Two of these, stacked, fill the gap between an evaporator and the front cover of a cabinet cooler. A fan blows the cabinet's air through the fins from behind and out through the cover's grille; it must not slip round the coil to the grille uncooled.

Datum, in mm: x from the coil's middle, z from the unit's underside.

- The gap is 14, so each piece has 7.
- Fins cover x ±170, z 249 to 438. Flanges 19 wide continue their face on both sides.
- The grille's holes cover x -180.8 to 164.8 and z 256.3 to 421.8.
- A condensate tray with its rim at z 254 lies below; water must be able to run down into it.
- The cover is 1 mm sheet and is removed for service.
- Cold, wet air.
- 4,000 pieces a year.

The seal has to close three sides and leave the fourth open for water. That gives an upside-down U, die-cut from soft self-adhesive foam that comes away with the cover.

Each layer is 10 thick and fitted at 7, so it is squeezed 30%. At about 3 kPa over 11,700 mm² it pushes on the cover with some 35 N.

The legs are 19 wide and lie on the coil's side flanges, clear of the fins. The upper bar is 14 high. It laps on to the fins from z 438 down to 424 and stays 2 above the grille's top row.

The grille sits off the coil's middle, so the left leg covers its outermost column of holes. I accept that loss, because freeing the column would leave the leg only 8 wide.

The feet end at z 254.5, just above the tray's rim. Corners are rounded to 2.

The part in build123d (millimetres):

```python
"""Evaporator baffle, drawn flat: y points up from the unit's z 254.5, and z toward the cover."""

from build123d import *

SEAM = 0.5  # between neighbouring edges
TAB = 19  # width of the coil's side flanges, on which the legs lie
SHELF_LIP_Z = 254
TUBE_PITCH = 21
COIL_L = 340
BAFFLE_FOAM = 10
EVAPORATOR_Z = 249
EVAPORATOR_TUBES = 9
EVAPORATOR_H = EVAPORATOR_TUBES * TUBE_PITCH
BAFFLE_LAP = 14


def block(xs, ys, zs, mode=Mode.ADD):
    """A box between these limits."""
    with Locations((min(xs), min(ys), min(zs))):
        Box(*[abs(b - a) for a, b in (xs, ys, zs)], align=Align.MIN, mode=mode)


high = EVAPORATOR_Z + EVAPORATOR_H - SHELF_LIP_Z - SEAM
with BuildPart() as baffle:  # foam between coil and cover, open toward the tray; the origin lies between its feet
    block((-COIL_L / 2 - TAB, COIL_L / 2 + TAB), (0, high), (0, BAFFLE_FOAM))
    block((-COIL_L / 2, COIL_L / 2), (0, high - BAFFLE_LAP), (0, BAFFLE_FOAM), Mode.SUBTRACT)
    fillet(baffle.edges().filter_by(Axis.Z), 2)

result = baffle.part
```
